- Closes the dry hull of a swimming robot against the flooded tail, at 0.2 bar.
- Datum: centre of the dry face; y starboard, z up, in mm.
- Hull rim: 140 wide, 76 high, with a flat land and an opening 115 by 51. Sixteen M3 screws pass through from the tail, 17 apart in two rows, 5 inside the skin.
- O-ring 92 x 2, on a line 9.5 inside the skin.
- Six M10 cable fittings at (±19, 0), (±41, 0), (0, ±11): 17 mm flanges on the wet side, 13 mm stems, nuts 5 high on the dry side.
- Dowels 3 x 16 at (-65, 4) and (65, 0), engaging both neighbours.
- The tail has M2 inserts at (±65.5, ±11); the plate stays on it when the hull is opened.
- Loose leads near the joint must not get onto the seal.
- Quantity: 5 a year.

Every seal at the stern ends on this plate, so I mill it from solid acetal: flat faces, no pores to fill and nothing that rusts. At 6 mm thick it leaves 7 mm of each stem for a 5 mm nut. Across the 57 mm inside the seal, 0.2 bar gives 0.75 · 0.02 · 57² / 6² = 1.4 MPa before the holes, so even several times that at their edges is safe.

The groove is 2.7 mm wide and 1.5 mm deep, which squeezes the 2 mm cord by a quarter. Cutting it here leaves the hull a plain flat land.

Inside the groove stands a lip 7 mm high and 2 mm thick, with 0.3 mm of play in the hull's opening. It enters before the faces meet. A stray lead stops the joint 7 mm short, where it can be seen, instead of lying across the seal.

Four M2 heads are sunk into the dry face, outside the seal.

CAD program (build123d, mm):

```python
"""Bulkhead. The dry face, with the seal's groove and the lip, lies at z = 0.

The part's x and y are the brief's y (starboard) and z (up); its z runs aft, to the wet face.
"""

import math
from bisect import bisect
from build123d import *

LENGTH = 420
SKIN = [(0, 0, 0), (1, 5, 4), (4, 10, 8), (12, 16.5, 13), (30, 24.5, 19), (70, 37, 27), (120, 51.5, 32.5),
        (180, 70, 37), (205, 80, 38), (235, 86.5, 39), (265, 87, 39), (290, 87, 37.7), (305, 87, 35),
        (322, 87, 29), (335, 87, 21.5), (347, 87, 15.3), (363, 87, 10), (395, 87, 4.7), (LENGTH, 87, 1.6)]
SIDE = 70                 # half the width over the flat sides
FIT = 0.3                 # a side, between a printed face and what it holds
LEAD_IN = 0.5
M2_CLEAR = 2.4
M2_HEAD_ROOM = 4.4
M3_CLEAR = 3.6
HULL_END = 285
FLANGE_WIDTH = 12.5
PORT_HOLE = 10.2
BULKHEAD_T = 6
TAIL_START = HULL_END + BULKHEAD_T
JOINT_CROWN, JOINT_RADIUS, JOINT_CORNER = 37.8, 169, 20     # the outline that seal and opening follow
SEAL_INSET, GROOVE_W, GROOVE_DEPTH = 9.5, 2.7, 1.5
LIP_INSET, LIP_WALL, LIP_H = FLANGE_WIDTH + FIT, 2, 7
SCREW_INSET, SCREW_PITCH, SCREWS_IN_ROW = 5, 17, 8
BULKHEAD_SCREWS, BULKHEAD_SCREW_SEAT = [(s * (SIDE - 4.5), z) for s in (-1, 1) for z in (-11, 11)], 2.3
DOWEL_OFFSET = 4
DOWELS = [(SCREW_INSET - SIDE, DOWEL_OFFSET), (SIDE - SCREW_INSET, 0)]
DOWEL_SEAT = 2.97
DOWEL_CHAMFER, PORT_CHAMFER = 0.3, 0.2
DUCT_Y = 19
CENTRE_PORT_Z, SIDE_PORT_Y = 11, 41
BULKHEAD_PORTS = [(-DUCT_Y, 0), (DUCT_Y, 0), (-SIDE_PORT_Y, 0), (SIDE_PORT_Y, 0), (0, CENTRE_PORT_Z), (0, -CENTRE_PORT_Z)]
UNDER = (Align.CENTER, Align.CENTER, Align.MAX)
AFT = (1, 0, 0)
FORE = (-1, 0, 0)
UP = (0, 0, 1)
DOWN = (0, 0, -1)


def facing(way, x, y, z):
    """A place whose z points along way."""
    return Plane((x, y, z), x_dir=UP if way in (AFT, FORE) else AFT, z_dir=way).location


def skin(x):
    """Half width and half height at x, here measured aft from the robot's nose, on curves through SKIN that never overshoot it."""
    k = min(max(bisect([row[0] for row in SKIN], x) - 1, 0), len(SKIN) - 2)
    step = SKIN[k + 1][0] - SKIN[k][0]
    t, sizes = (x - SKIN[k][0]) / step, []
    for i in (1, 2):
        rates = [(b[i] - a[i]) / (b[0] - a[0]) for a, b in zip(SKIN, SKIN[1:])]
        slopes = [rates[0], *(2 * p * q / (p + q) if p * q > 0 else 0 for p, q in zip(rates, rates[1:])), rates[-1]]
        sizes.append((1 + 2 * t) * (1 - t) ** 2 * SKIN[k][i] + t * (1 - t) ** 2 * step * slopes[k]
                     + t * t * (3 - 2 * t) * SKIN[k + 1][i] + t * t * (t - 1) * step * slopes[k + 1])
    return sizes


def skin_z(x, y, grow=0):
    wide, high = skin(x)
    return (high + grow) * math.sqrt(1 - (y / (wide + grow)) ** 2)


def holes(places, d, depth, lead_in=0):
    """Flat-bottomed holes that go into the face at each place."""
    with Locations(*places):
        Cylinder(d / 2, depth, align=UNDER, mode=Mode.SUBTRACT)
        if lead_in:
            Cone(d / 2, d / 2 + lead_in, lead_in, align=UNDER, mode=Mode.SUBTRACT)


def joint_outline(inset):
    """The line that lies so far inside the skin at the joint, in arcs and straights."""
    radius, side = JOINT_RADIUS - inset, SIDE - inset
    corner = JOINT_CROWN - JOINT_RADIUS + math.sqrt(radius ** 2 - side ** 2)
    with BuildSketch() as outline:
        with BuildLine():
            for s in (-1, 1):
                ThreePointArc((-side, s * corner), (0, s * (JOINT_CROWN - inset)), (side, s * corner))
                Line((s * side, -corner), (s * side, corner))
        make_face()
        fillet(outline.vertices(), JOINT_CORNER - inset)
    return outline.sketch


JOINT_SCREWS = [(y, s * round(skin_z(HULL_END, y, -SCREW_INSET), 1)) for s in (1, -1)
                for y in (SCREW_PITCH * (k - (SCREWS_IN_ROW - 1) / 2) for k in range(SCREWS_IN_ROW))]


def bulkhead_outline():
    """Three tangent arcs above and below follow the skin."""
    knee = 0.6 * SIDE
    with BuildSketch() as outline:
        with BuildLine():
            crown = ThreePointArc(*[(y, round(skin_z(TAIL_START, y), 1)) for y in (-knee, 0, knee)])
            corner = (SIDE, round(skin_z(TAIL_START, SIDE), 1))
            shoulder = TangentArc(crown @ 1, corner, tangent=crown % 1)
            Line(corner, (SIDE, -corner[1]))
            Line((-SIDE, corner[1]), (-SIDE, -corner[1]))
            mirror([crown, shoulder, mirror(shoulder, Plane.YZ)], Plane.XZ)
        make_face()
    return outline.sketch


with BuildPart() as plate:
    extrude(bulkhead_outline(), amount=BULKHEAD_T, dir=UP)
    with BuildSketch():
        add(joint_outline(SEAL_INSET - GROOVE_W / 2))
        add(joint_outline(SEAL_INSET + GROOVE_W / 2), mode=Mode.SUBTRACT)
    extrude(amount=GROOVE_DEPTH, mode=Mode.SUBTRACT)
    with BuildSketch():
        add(joint_outline(LIP_INSET))
        add(joint_outline(LIP_INSET + LIP_WALL), mode=Mode.SUBTRACT)
    extrude(amount=LIP_H, dir=DOWN)
    chamfer(plate.faces().sort_by(Axis.Z)[0].edges(), LEAD_IN)
    wet_face = lambda spots: [(u, v, BULKHEAD_T) for u, v in spots]
    holes(wet_face(JOINT_SCREWS), M3_CLEAR, BULKHEAD_T)
    holes(wet_face(BULKHEAD_SCREWS), M2_CLEAR, BULKHEAD_T)
    holes([facing(DOWN, u, v, 0) for u, v in BULKHEAD_SCREWS], M2_HEAD_ROOM, BULKHEAD_SCREW_SEAT)
    holes(wet_face(DOWELS), DOWEL_SEAT, BULKHEAD_T, DOWEL_CHAMFER)
    holes(wet_face(BULKHEAD_PORTS), PORT_HOLE, BULKHEAD_T, PORT_CHAMFER)

result = plate.part
```
